Each jaw of our sorting grapple is closed at both ends by a side plate, which also bites into the load. Coordinates are in mm from the jaw's pivot, outboard and up, with the jaw open.

- Cross tube, 60 mm outside, at (67, 4). It passes through the plate.
- Rolled skin, butting on the plate's inner side. Its outside has a radius of 116 about (58, -80), then runs straight down, leaning 3 degrees outward.
- Blade: its inner face stands upright at 181, from -202 to -283. Above and below that, bevels fall back to 190 at the blade's edges, at -180 and -305.
- Welding jig: an 8 mm tongue at height 4, reaching outboard to 30.

In the worst case, at the 300 bar peak, one jaw is blocked alone and takes the closing effort of both. Each of its two plates then gets 24 kN at its tip, level, 271 mm below the pivot. It scrapes through rubble and kerbs every working day. 480 a year.

Abrasion and the load at the tip both point to hard plate. Between the hollow throat and the back, the plate is narrowest for its load about 93 mm below the pivot, where it is 62 mm wide. With no help from the skin, 24 kN × 178 mm / 6370 mm³ gives 670 MPa there. Structural steel would yield. Wear steel of 450 HB, with a yield of about 1200 MPa, carries it in 10 mm.

Laser cutting makes the whole outline in one pass. The plate is preheated before it is welded, since this steel can crack beside a cold weld.

The back stands 6 mm outside the skin, which gives the weld a ledge and takes the scraping. The lower outboard edge is straight and butts on the blade's inner face for 52 mm, up to the blade's upper bevel. Four teeth at 22 mm pitch and a tip tooth line the gripping edge, with tips of 3 mm radius. The tube's hole is 60.2 mm. A notch in the upper inboard edge takes the jig's tongue.

CAD program (build123d, mm):

```python
"""Cheek."""

import math
from build123d import *

WELD_PLAY = 0.2  # of a cut hole over what is welded into it; the beads are left off
CHEEK_T = 10
TUBE_AT = (67, 4)
TUBE_D = 60
BACK_AT = (58, -80)
BACK_R = 122
THROAT_AT, THROAT_R = (50, -105), 70
TOOTH_AT, ROOT_AT, TOOTH_PITCH, TOOTH_LEAN, TEETH = (122, -178), (130, -189), 22, 10, 4
BLADE_X = 181
JIG_NOTCH_X, JIG_NOTCH_L, JIG_NOTCH_W = 22, 16, 8
TOOTH_R, ROOT_R, LAST_ROOT = 3, 2.5, (144, -256, -3)
CHEEK_TIP = [(157, -268, 3), (171, -261, 0), (BLADE_X, -254, 0), (BLADE_X, -182, 0), (180.5, -168, 4)]
CHEEK_HEAD = [(*BACK_AT, BACK_R), (*TUBE_AT, 38), (26, 12, 5), (27, -6, 5), (*TUBE_AT, 39), (*THROAT_AT, -THROAT_R), (129, -166, -ROOT_R)]


def polar(radius, angle, about=(0, 0)):
    return about[0] + radius * math.cos(math.radians(angle)), about[1] + radius * math.sin(math.radians(angle))


def wrapped(circles):
    """A plate's outline: tangents and arcs drawn anticlockwise round circles (x, y, r)."""
    tangents = []
    for (x0, y0, r0), (x1, y1, r1) in zip(circles, circles[1:] + circles[:1]):
        normal = math.degrees(math.atan2(y1 - y0, x1 - x0) - math.acos((r0 - r1) / math.hypot(x1 - x0, y1 - y0)))
        tangents.append((polar(r0, normal, (x0, y0)), polar(r1, normal, (x1, y1)), r1))
    with BuildSketch() as plate:
        with BuildLine():
            for (start, end, radius), following in zip(tangents, tangents[1:] + tangents[:1]):
                line = Line(start, end)
                if radius:
                    TangentArc(end, following[0], tangent=line % 1)
        make_face()
    return plate.sketch


def cheek_blank():
    teeth = []
    for k in range(TEETH):
        teeth += [(*polar(k * TOOTH_PITCH, TOOTH_LEAN - 90, TOOTH_AT), TOOTH_R), (*polar(k * TOOTH_PITCH, TOOTH_LEAN - 90, ROOT_AT), -ROOT_R)]
    with BuildSketch() as blank:
        add(wrapped([*CHEEK_TIP, *CHEEK_HEAD, *teeth[:-1], LAST_ROOT]))
        with Locations(TUBE_AT):
            Circle((TUBE_D + WELD_PLAY) / 2, mode=Mode.SUBTRACT)
        with Locations((JIG_NOTCH_X, TUBE_AT[1])):  # notch for the welding jig
            SlotOverall(JIG_NOTCH_L, JIG_NOTCH_W, mode=Mode.SUBTRACT)
    return blank.sketch


with BuildPart() as cheek:
    extrude(cheek_blank(), CHEEK_T)

result = cheek.part
```
